The front of a kitchen dispenser's head leans back 16 degrees from upright. At each side, a piece along the wall's front edge has to frame the sunk fascia and carry it.

1. It runs from the head's underside to the lid's seam, 200 mm higher, and ends level at both. The closed lid lands on its top.
2. Its front is flush with the wall's front edge; the fascia's face lies 10 mm behind that, measured square to the slope.
3. It is welded to the wall's inner face.
4. The fascia, 1.2 mm thick, is fixed from inside through 4 mm slots, 5 mm from the wall, at 60 and 180 mm up the slope from the lower front corner. Nothing may show in front.
5. A label on the fascia begins 18.8 mm from the wall.
6. It is in plain view and wiped wet. We need 400 a year, two a machine, the same piece left and right.

The 10 mm between front edge and fascia can be filled by stock: a 10 mm square bar of stainless 304 is frame, spacer and screw boss in one, and stays clear of the label. A folded strip would need nuts behind a visible face.

The bar is sawn at 16 degrees, so that both ends are level when it leans. Its length along the slope is 200 / cos 16° = 208 mm. The saw leaves sharp edges where a hand wipes, the lower front one at 74 degrees. So all cut edges are brushed to a radius of 0.3 mm before the bar is welded in; the program notes the radius and draws them square.

Two M3 threads enter from the rear face at 60 and 180 mm, on the bar's middle line, 5 mm from the wall. They are 6 mm deep and drilled to 7 mm, which leaves 3 mm of metal in front, so nothing shows. An M3 x 6 screw through the fascia has 4.8 mm of thread.

Because the holes lie on the middle line, one piece serves both sides.

CAD program (FreeCAD, mm):

```python
"""Rim bar, drawn lying on its back. Origin: middle of its lower front edge; y runs up the slope, z out of the front."""

import math
import FreeCAD as App
import Part
from FreeCAD import Vector

HEAD_Z = 379
SEAM_Z = 579
LEAN = 16
RIM = 10  # square bar that frames the fascia
RIM_SCREWS_V = (60, 180)
RIM_THREAD = 6
# all cut edges are brushed to radius 0.3 before the bar is welded in; drawn square
TAN_LEAN = math.tan(math.radians(LEAN))
RIM_LENGTH = math.hypot(1, TAN_LEAN) * (SEAM_Z - HEAD_Z)

profile = Part.makePolygon([
    Vector(-RIM / 2, 0, 0),
    Vector(-RIM / 2, RIM_LENGTH, 0),
    Vector(-RIM / 2, RIM_LENGTH + RIM * TAN_LEAN, -RIM),
    Vector(-RIM / 2, RIM * TAN_LEAN, -RIM),
    Vector(-RIM / 2, 0, 0),
])
bar = Part.Face(profile).extrude(Vector(RIM, 0, 0))

for v in RIM_SCREWS_V:
    bar = bar.cut(Part.makeCylinder(1.5, RIM_THREAD, Vector(0, v, -RIM)))  # M3
    bar = bar.cut(Part.makeCylinder(1.25, RIM_THREAD + 1, Vector(0, v, -RIM)))

result = bar
Part.show(result)
```
